A wheeled carriage runs inside the stainless case of a vacuum gate valve. Its drive link pushes at an angle, so the carriage needs a guide at each wheel to keep metal off the case's side walls. Distances are from the carriage's middle plane.

- The side wall is at 42.0 mm. Play should be 0.2 mm a side.
- The guide mounts on the end of the wheel's fixed bronze axle: a flat face 7 mm across at 41.0 mm, with a 2.5 mm hole right through the axle.
- The wheel turns round it. Its outer face is at 41.4 mm and has an 11.5 mm opening.
- Side force when shut is 470 N × tan 24.5° = 214 N, of which one guide takes up to 161 N.
- Sliding distance: 50,000 cycles of 2 × 76.6 mm, or 7.7 km, without grease.
- 10⁻⁹ mbar, with bakes at 150 °C.
- 1,200 a year.

A dry slider on stainless steel in vacuum should not be another stainless part, which would gall. PEEK slides without grease, gives off little gas and stands the bake. The button is small and round, so it is turned from rod.

Its head is 0.8 mm thick, which puts the rubbing face at 41.8 mm: 0.2 mm from the wall and 0.4 mm proud of the wheel. The head can therefore wear by nearly 0.4 mm before the wheel touches. At 7 mm across it covers the axle's end and stays 2.25 mm clear of the turning wheel all round.

With its edge broken by 0.2 mm the face is 6.6 mm across, so the worst pressure is 161/(π/4 × 6.6²) = 4.7 MPa, low for PEEK.

A 2.55 mm stem, 4 mm long, presses into the 2.5 mm hole. If a bake eases that grip, the button still cannot escape, because the wall is only 0.2 mm away. The axle's hole is open at its far end, so no air is trapped behind the stem.

The part in OpenSCAD (millimetres):

```openscad
// Guide button. z = 0 is the axle's end face, 41.0 mm from the carriage's
// middle plane; the stem points along +z, toward that plane.

$fn = 96;

BREAK = 0.2;
WALL = 3;
CASE_W = 90;
INNER_W = CASE_W - 2 * WALL;
BACK_W = 71;
SHIM_T = 1;
BEARING_W = 4;
AXLE_HEAD = 0.5;
AXLE_BORE = 2.5;
WHEEL_Z = BACK_W / 2 + SHIM_T;
BUTTON_D = 7;
BUTTON_STEM_D = AXLE_BORE + 0.05;
BUTTON_STEM_L = 4;
RIM_PLAY = 0.2;
BUTTON_Z = WHEEL_Z + BEARING_W + AXLE_HEAD;
BUTTON_T = INNER_W / 2 - RIM_PLAY - BUTTON_Z;

module button() {
    rotate_extrude()
        polygon([
            [0, -BUTTON_T],
            [BUTTON_D / 2 - BREAK, -BUTTON_T],
            [BUTTON_D / 2, -BUTTON_T + BREAK],
            [BUTTON_D / 2, 0],
            [BUTTON_STEM_D / 2, 0],
            [BUTTON_STEM_D / 2, BUTTON_STEM_L - BREAK],
            [BUTTON_STEM_D / 2 - BREAK, BUTTON_STEM_L],
            [0, BUTTON_STEM_L]
        ]);
}

button();
```
